The socket holds a pyrometer's detector and fixes the cone of light it accepts, so that refocusing never changes the reading. Measure from the line of sight outward.

It mounts on a flat 21 mm out and 13 wide, through an 11 mm hole, with M2 screws 17 apart along the line of sight. For alignment it must shift 0.4 mm every way. It holds a filter 5.5 × 1.5, then a foil 5.5 × 0.1 with a 0.4 pinhole at 19 mm, then a TO-46 photodiode: can 4.7, flange 5.4, 2.7 high overall, index tab reaching 3.8 from its centre at 45°. A circuit board lies 24 mm out, with a 5 mm hole over each screw for its head and the driver.

The light comes from a lens with 22 mm clear opening, whose path to the pinhole varies from 50 to 56 mm. Keep the first 6 mm from the line of sight free. Stray light must not reach the pinhole. 1,000 a year.

Whatever limits the light must not move with the lens, so the stop is part of the socket. It is a 3.6 mm opening, 12 mm before the pinhole and 7 mm from the line of sight. At 56 mm the outermost rays spread to 18.3 mm, inside the lens's 22. A 4.5 opening would spread them to 22.5, and the lens rim would start to cut in.

The stop's lip is 0.5 thick, and behind it the bore widens to 4.5, which keeps the black wall clear of the measuring cone. Left smooth, though, the bore would fail to keep stray light out: with the lens at 56 mm, a ray from 9 mm off its centre crosses the stop, strikes the wall 9.3 mm before the pinhole and glances into it. So the bore has a 60° thread from the pocket to 1 mm from the lip, whose flanks throw such light back; the snout keeps 1 mm of wall. The thread is 5 mm across with a pitch of 0.3, cut with a single-point tool, so that its crests come out sharp. A tapped M5 × 0.5 would leave a flat of 0.15 on each crest, and 30% of the wall would still glance. A straight lip would glance too: a ray from 5 mm off the lens's centre would strike its 0.5 wall 11.7 mm before the pinhole and go in. So the opening is bevelled at 45° from behind, out to the bore, which leaves only 0.05 of that wall; the front edge, which sets the cone, stays. A 5.6 pocket stacks filter, foil and photodiode on one floor; a slot 1.5 wide takes the index tab.

The 10 mm body has 0.5 a side in its hole, and the 2.8 screw holes allow the 0.4 shift. The flange is 1.5 thick to stay under the board, and cut to 12 wide.

Turned from 6061, milled, anodised black.

CAD program (build123d, mm):

```python
"""Detector socket. z = 0 is the aperture stop, which keeps the reading the same at every focus."""

from build123d import *

EDGE = 0.5  # broken edge
SLIP = 0.1  # added to the filter's diameter for its pocket
FLAT_X = 21
PINHOLE_X = 19
STOP_X, STOP_D, STOP_T, SNOUT_D, SNOUT_BORE = 7, 3.6, 0.5, 7, 4.5  # a fixed cone of 17 degrees, inside the objective at every focus
TRAP_D, TRAP_GAP = 5, 1  # light-trap thread, 60 degrees, pitch 0.3, sharp crests, drawn as a plain bore; and its distance from the lip
DETECTOR_X, DETECTOR_D, DETECTOR_FLANGE, DETECTOR_W, DETECTOR_T = 16.5, 10, 23, 12, 1.5
DETECTOR_SPAN, ALIGN = 17, 0.4  # two M2 screws, and how far the socket shifts under them
FILTER_D = 5.5
FILTER_T = 1.5
TAB_ANGLE, TAB_R, TAB_SLOT, TAB_DEPTH = 45, 4.4, 1.5, 1.2  # room for the index tab of a TO-46 can


def section(*corners):
    """Half section of a round piece: corners are (diameter, z) or (diameter, z, chamfer)."""
    with BuildSketch() as half:
        Polygon(*[(d / 2, z) for d, z, *_ in corners], align=None)
        for d, z, size in [c for c in corners if len(c) == 3]:
            chamfer(half.vertices().sort_by_distance((d / 2, z))[0], size)
    return Plane.XZ * half.sketch


neck, flange, floor = DETECTOR_X - STOP_X, FLAT_X - STOP_X, PINHOLE_X - FILTER_T - STOP_X
top = flange + DETECTOR_T
trap, bevel = STOP_T + TRAP_GAP, (SNOUT_BORE - STOP_D) / 2  # the bevel, at 45 degrees, thins the stop's edge to 0.05
with BuildPart() as p:
    revolve(section((STOP_D, 0), (SNOUT_D, 0, 0.3), (SNOUT_D, neck), (DETECTOR_D, neck, EDGE), (DETECTOR_D, flange), (DETECTOR_FLANGE, flange),
                    (DETECTOR_FLANGE, top), (FILTER_D + SLIP, top), (FILTER_D + SLIP, floor), (TRAP_D, floor),
                    (TRAP_D, trap), (SNOUT_BORE, trap), (SNOUT_BORE, STOP_T), (STOP_D, STOP_T - bevel)), Axis.Z)
    Box(2 * DETECTOR_FLANGE, DETECTOR_W, 2 * top, mode=Mode.INTERSECT)
    with GridLocations(DETECTOR_SPAN, 0, 2, 1):
        Hole(2 / 2 + ALIGN)
    with BuildSketch(Plane.XY.offset(top)), PolarLocations(TAB_R / 2, 1, TAB_ANGLE):
        SlotOverall(TAB_R, TAB_SLOT)
    extrude(amount=-TAB_DEPTH, mode=Mode.SUBTRACT)

result = p.part
```
